- A lab worker lifts a full magazine of microplates by this part, then folds it aside to load plates from above.
- Load: magazine about 1.5 kg and plates 4 kg, 54 N in all.
- It swings on two 7.9 mm pivots, one in the middle of each end wall. Datum: their common axis.
- The end walls are 145 mm apart outside. A wave washer on each pivot needs 0.85 mm between wall and handle.
- The magazine reaches 54 mm to either side of the axis. Its top edge is 31 mm above the axis; two panes, up to 51.75 mm out, end 33.5 mm above it.
- A second magazine stands beside it, 160 mm from centre to centre. Each pivot has a 3 mm thick cap outside the handle, which must also stay on its own side of the midplane.
- 400 a year; wiped with 70% ethanol.

It must pass over the magazine's top and still leave room for a hand. The top edge lies √(54² + 31²) = 62.3 mm from the axis. With 72 mm inside height the grip clears that by almost 10 mm, and upright it leaves 38 mm above the panes. Folded, it comes to rest against the magazine's side about 34° below level.

One strip of 3 mm aluminium, 22 mm wide, does this with two bends, so laser and press brake suffice for 400 a year. If the whole 54 N hung on the middle of the grip, with no help from the corners, the stress would be 54 × 150 / 4 / 33 mm³ = 61 MPa; this sheet yields at about 190.

The legs are 146.7 mm apart inside, which gives each washer its 0.85 mm. Thicker strip is hardly possible: beside the cap and washer only 3.65 mm remain to the midplane. The 8.2 mm holes turn freely on the pivots. Tumbling takes off the sharp edges before powder coating.

CAD program (FreeCAD, mm):

```python
"""Handle. Drawn upright, with its origin on the pivots' axis."""

import FreeCAD as App
import Part
from FreeCAD import Vector

MAG_X = 72.5
MAG_R = 8
HANDLE_L = 72
HANDLE_W = 22
HANDLE_T = 3
WAVE_GAP = 0.85
PIVOT_D = 8


def arch(half, top, radius):
    """A block as wide as the handle, standing on z = 0, with its two upper corners rounded."""
    block = Part.makeBox(2 * half, HANDLE_W, top, Vector(-half, -HANDLE_W / 2, 0))
    corners = [
        e for e in block.Edges
        if abs(e.CenterOfMass.z - top) < 1e-6 and abs(abs(e.CenterOfMass.x) - half) < 1e-6
    ]
    return block.makeFillet(radius, corners)


half, top = MAG_X + WAVE_GAP + HANDLE_T, HANDLE_L + HANDLE_T
handle = arch(half, top, MAG_R + HANDLE_T).cut(arch(half - HANDLE_T, HANDLE_L, MAG_R))

bosses = [
    Part.makeCylinder(HANDLE_W / 2, HANDLE_T, Vector(x, 0, 0), Vector(1, 0, 0))
    for x in (-half, half - HANDLE_T)
]
handle = handle.multiFuse(bosses).removeSplitter()
handle = handle.cut(Part.makeCylinder((PIVOT_D + 0.2) / 2, 2 * half, Vector(-half, 0, 0), Vector(1, 0, 0)))

result = handle
Part.show(result)
```
